- One of four uprights by which a mower's cutting deck hangs from its lift cranks.
- Datum: the deck's flat top and the outer face of its side skirt. The skirt is 3 mm steel, 77 mm deep, with a 6 mm outer radius at the top.
- Pivot: an M12 bolt across the machine, 99 mm above the deck's top. It clamps a 28 mm sleeve against this part's outer face, 8 mm outside the skirt.
- Loads at the pivot: a quarter of a 45 kg deck, three times over in bumps; 190 N sideways on a bank; 600 N fore and aft when the deck meets a stump.
- Thrown grass, vibration from the engine.
- 2,400 a year.

The sleeve's seat lies 8 mm outside the skirt, so a flat 8 mm plate welded to the skirt reaches it without a bend or a packing piece. I laser-cut it from S235.

The plate is 40 mm wide. The stump load bends it in its strong direction: 600 N × 105 mm, down to the start of the welds, on a modulus of 8 × 40² / 6 = 2,133 mm³ gives 30 MPa. Sideways load bends it across its thickness, where the modulus is 427 mm³ and 190 N gives 47 MPa. The plate itself then bends by only 0.2 mm at the pivot.

The lower end laps the skirt by 46 mm. This gives two long upright welds below the skirt's rounded top edge and spreads the load in the 3 mm sheet. The top ends 18 mm above the pivot with 16 mm corner radii, which leaves about 12 mm of steel over the 12.4 mm hole.

CAD program (build123d, mm):

```python
"""Hanger. The origin lies on the pivot's axis, in the face that meets the skirt; y points up and z outward. The deck's top is at y = -99."""

import math
from build123d import *

CRANK_T = 8
PIVOT_Y = -316
PIVOT_Z = 275
PIVOT_SPAN = 370
ARM, ARM_ANGLE = 130, 4
DECK_Z = 185
HANGER_W, HANGER_LAP = 40, 46
X, Y, Z = Vector(1, 0, 0), Vector(0, 1, 0), Vector(0, 0, 1)
CUT = Mode.SUBTRACT


def polar(radius, angle, centre=(0, 0)):
    return centre[0] + radius * math.cos(math.radians(angle)), centre[1] + radius * math.sin(math.radians(angle))


def across(axis, at):
    """The sketch plane square to an axis: its coordinates are the other two, in the order x, y, z."""
    return Plane.YZ.offset(at) if axis == X else Plane.XZ.offset(-at) if axis == Y else Plane.XY.offset(at)


def outline(plane, points):
    """A polygon through (u, v), or (u, v, radius) where the corner is rounded."""
    with BuildSketch(plane) as sketch:
        Polygon(*[p[:2] for p in points], align=None)
        for u, v, radius in (p for p in points if len(p) > 2 and p[2]):
            fillet(sketch.vertices().sort_by_distance((u, v, 0))[0], radius)
    return sketch.sketch


def prism(axis, start, end, points, mode=Mode.ADD):
    extrude(outline(across(axis, start), points), end - start, dir=axis, mode=mode)


def rounds(axis, start, end, diameter, spots=((0, 0),), mode=Mode.ADD):
    with BuildSketch(across(axis, start)) as sketch:
        with Locations(*spots):
            Circle(diameter / 2)
    extrude(sketch.sketch, end - start, dir=axis, mode=mode)


def holes(axis, start, end, diameter, spots=((0, 0),)):
    rounds(axis, start, end, diameter, spots, CUT)


PIVOTS = [(PIVOT_Y, PIVOT_Z), (PIVOT_Y + PIVOT_SPAN, PIVOT_Z)]
HANGER_PINS = [polar(ARM, ARM_ANGLE, p) for p in PIVOTS]

drop = HANGER_PINS[0][1] - DECK_Z + HANGER_LAP
with BuildPart() as hanger:
    prism(Z, 0, CRANK_T, [(-HANGER_W / 2, -drop, 4), (HANGER_W / 2, -drop, 4), (HANGER_W / 2, 18, 16), (-HANGER_W / 2, 18, 16)])
    holes(Z, 0, CRANK_T, 12.4)

result = hanger.part
```
